- Pinion in the open gear row of a toy car. A child slides it onto its shaft by hand.
- Shaft: hexagon, 4.3 mm across flats, 4.8 mm over rounded corners.
- Mate: 24 teeth, module 0.8, 20° pressure angle, profile shift +0.3, on an axis 15 mm away. The ratio is 2:1.
- Datum z = 0 is the face of the mate's 21.4 mm disc; the mate's teeth stand from there to z = 2.4.
- The two shafts can float 0.4 mm against each other. The pinion must help to keep the pair in line.
- A neighbouring gear or a sleeve touches its far end at z = 5.5. Another sleeve is slid up against its near end.
- Load: at most 10 N mm, at up to 180 rpm, dry.
- 800,000 pieces a year.

A 2:1 ratio asks for 12 teeth. Without profile shift these would be undercut; the limit is (17 − 12)/17 = 0.29, and I use 0.4. Together with the mate's shift this also opens the 14.4 mm centre distance to the 15 mm wanted.

The teeth start at z = 0.5, which leaves 0.1 mm beyond the shafts' float. They are 2.4 mm long and end on a 12.8 mm flange, which overlaps the mate's teeth and stops them wandering sideways. A 6.5 mm hexagonal hub fills the length to z = 5.5. The bore is 4.35 mm across flats, so the gear slides on freely and drives without a key.

The tooth force is 10/4.8 = 2.1 N, about 5 MPa at the root over 1.9 mm of shared face. ABS carries that easily. The mould parts on the flange, where the gate stays clear of the teeth.

The part in CadQuery (millimetres):

```python
"""Small gear. Here z = 0 is the free end of its teeth, which lies at z = 0.5 from the brief's datum."""

from math import acos, cos, degrees, pi, radians, sin, tan
import cadquery as cq

WALL = 1.2
HEX_FLATS = 4.3
MODULE = 0.8
SMALL_TEETH = 12
LARGE_FACE = 2.4
SMALL_FACE = LARGE_FACE
SMALL_L = 5


def polar(r, angle):
    return r * cos(radians(angle)), r * sin(radians(angle))


def level(z):
    return cq.Workplane("XY", origin=(0, 0, z))


def hexagon(flats, z):
    return level(z).polygon(6, flats / cos(radians(30)))


def gear(module, teeth, shift=0.0, addendum=1.0, dedendum=1.25, thinned=0.12):
    """Involute teeth of 20 degrees, thinned by so many modules for backlash; one tooth points along x."""
    involute = lambda angle: tan(angle) - angle
    pressure, pitch = radians(20), module * teeth / 2
    base, tip, root = pitch * cos(pressure), pitch + module * (addendum + shift), pitch - module * (dedendum - shift)
    thick = module * (pi / 2 + 2 * shift * tan(pressure) - thinned)
    half = lambda r: degrees(thick / 2 / pitch + involute(pressure) - involute(acos(min(base / r, 1))))
    start = max(base, root)
    middle = (start + tip) / 2
    step = 360 / teeth
    outline = cq.Workplane("XY").moveTo(*polar(root, -half(start)))
    for k in range(teeth):
        a = k * step
        if root < start:
            outline = outline.lineTo(*polar(start, a - half(start)))
        outline = (
            outline.threePointArc(polar(middle, a - half(middle)), polar(tip, a - half(tip)))
            .threePointArc(polar(tip, a), polar(tip, a + half(tip)))
            .threePointArc(polar(middle, a + half(middle)), polar(start, a + half(start)))
        )
        if root < start:
            outline = outline.lineTo(*polar(root, a + half(start)))
        outline = outline.threePointArc(polar(root, a + step / 2), polar(root, a + step - half(start)))
    return outline.close()


def turned(*points):
    """A solid of revolution about z through (radius, z) points."""
    return cq.Workplane("XZ").polyline(points).close().revolve(360, (0, 0), (0, 1))


def hex_mouth(flats):
    """The radius at which the lead-in of a hexagonal hole begins."""
    return 0.6 * flats + 0.05


def hex_bore(flats, z0, z1):
    """The room of a hexagonal hole, whose lead-in breaks the flats."""
    mouth = hex_mouth(flats)
    depth = mouth - 0.45 * flats
    room = hexagon(flats, z0).extrude(z1 - z0)
    for z, inward in [(z0, depth), (z1, -depth)]:
        room = room.union(turned((0, z), (mouth, z), (mouth - depth, z + inward), (0, z + inward)))
    return room


small = (
    gear(MODULE, SMALL_TEETH, 0.4)
    .extrude(SMALL_FACE)
    .union(level(SMALL_FACE).circle(6.4).extrude(WALL))
    .union(hexagon(6.5, SMALL_FACE + WALL).extrude(SMALL_L - SMALL_FACE - WALL))
    .cut(hex_bore(HEX_FLATS + 0.05, 0, SMALL_L))
)

result = small
```
